A lockable door, flush in the front of an indoor steel enclosure. Positions are from the centre of the opening and the front plane.

- Opening 282 wide and 592 high. Behind it, 16 back, a lip reaches 7 inward all round.
- The door turns on two upright pins at x 132, 6 back, in M5 rivet nuts with 7 mm bodies. Nut flange and bearing take 1.8 mm below the door.
- The gap must help keep out a 2.5 mm rod.
- Quarter-turn cam lock, body 19 with flats at 16. The cam reaches 37 and its front face is 17.6 back; the enclosure's wall is at x -154.
- Fitters may turn the door upside down to hang it on the other side.
- An inner cover, its edge at x 125, must come straight out with the door open 115 degrees.
- It carries an M6 earth stud.

Make 10,000 a year.

I make a shallow tray, 277.2 x 587.6 mm, in 0.76 mm DC01, powder coated. That leaves 2.4 mm at the sides. The door rests 1.8 above the sill, with 2.6 at the top before coating.

The flanges differ in depth. The lock side is 16 deep, so it shuts against the lip and the cam can grip behind it. Top and bottom are 12.5 and hold the rivet nuts. The hinge side is only 9: at 115 degrees its edge stays just over 1 mm clear of the cover, where 12.5 would foul it.

The lock hole is 24 mm from the edge, which puts the cam's tip 2.6 short of the wall. At mid-height, it works either way up.

The blank is punched on the turret press and folded on the brake. The rivet-nut holes come within 1 mm of the bend, so they are opened out to 7.2 afterwards, in line. The extra 0.2 leaves room for the coat.

The model, in CadQuery:

```python
"""Door, drawn about its own centre. Outer face on z = 0, the lock toward +x.

x runs opposite to the enclosure's, so the pins at its x 132 are at x -132 here.
"""

import cadquery as cq

WIDTH = 310
HEIGHT = 620
T = 0.76
BEND = 2 * T  # outside radius; the inside radius is one thickness throughout
RELIEF = BEND + 0.5  # at the door's corners
SEAM = 0.2  # each flange ends this far short of its neighbour's inner face
RIM = 14
RECESS = 16
SIDE_GAP, END_GAP = 2.4, 2.2
DOOR_W, DOOR_H = WIDTH - 2 * (RIM + SIDE_GAP), HEIGHT - 2 * (RIM + END_GAP)
DOOR_FLANGE = 12.5  # the flange at the lock is deeper: it shuts against the lip
HINGE_FLANGE = 9
PIVOT_X, PIVOT_Y = 132, 6
HANG_HOLE = 4.5
BUSH_D = 7
COAT_ROOM = 0.2  # the rivet nuts go into powder-coated holes
BUSH_HOLE = BUSH_D + COAT_ROOM
LOCK_EDGE = 24
LOCK_D = 19
LOCK_FLATS = 16
LOCK_PLAY = 0.4


def channel(plane, width, left, right, t=T):
    """The section of a sheet with both edges bent up, from its outside sizes."""
    x = width / 2
    bend = 2 * t
    return (
        cq.Workplane(plane)
        .moveTo(-x, left)
        .lineTo(-x, bend)
        .tangentArcPoint((-x + bend, 0), relative=False)
        .lineTo(x - bend, 0)
        .tangentArcPoint((x, bend), relative=False)
        .lineTo(x, right)
        .lineTo(x - t, right)
        .lineTo(x - t, bend)
        .tangentArcPoint((x - bend, t), relative=False)
        .lineTo(-x + bend, t)
        .tangentArcPoint((-x + t, bend), relative=False)
        .lineTo(-x + t, left)
        .close()
    )


across = channel("XZ", DOOR_W, HINGE_FLANGE, RECESS).extrude(DOOR_H / 2 - T - SEAM, both=True)
along = channel("YZ", DOOR_H, DOOR_FLANGE, DOOR_FLANGE).extrude(DOOR_W / 2 - T - SEAM, both=True)
corners = cq.Workplane("XY").rarray(DOOR_W, DOOR_H, 2, 2).box(2 * RELIEF, 2 * RELIEF, 2 * RELIEF)
door = across.union(along).cut(corners)

bush_holes = (
    cq.Workplane("XZ")
    .moveTo(-PIVOT_X, PIVOT_Y)
    .circle(BUSH_HOLE / 2)
    .extrude(DOOR_H / 2, both=True)
)
hang_holes = (
    cq.Workplane("XZ")
    .moveTo(PIVOT_X, PIVOT_Y)
    .circle(HANG_HOLE / 2)
    .extrude(DOOR_H / 2, both=True)
)
door = door.cut(bush_holes).cut(hang_holes)

# the usual 19 x 16 hole of a cam lock
lock_x = DOOR_W / 2 - LOCK_EDGE
lock_hole = (
    cq.Workplane("XY")
    .moveTo(lock_x, 0)
    .circle((LOCK_D + LOCK_PLAY) / 2)
    .extrude(T)
    .intersect(
        cq.Workplane("XY")
        .moveTo(lock_x, 0)
        .rect(LOCK_FLATS + LOCK_PLAY, 2 * LOCK_D)
        .extrude(T)
    )
)

result = door.cut(lock_hole)
```
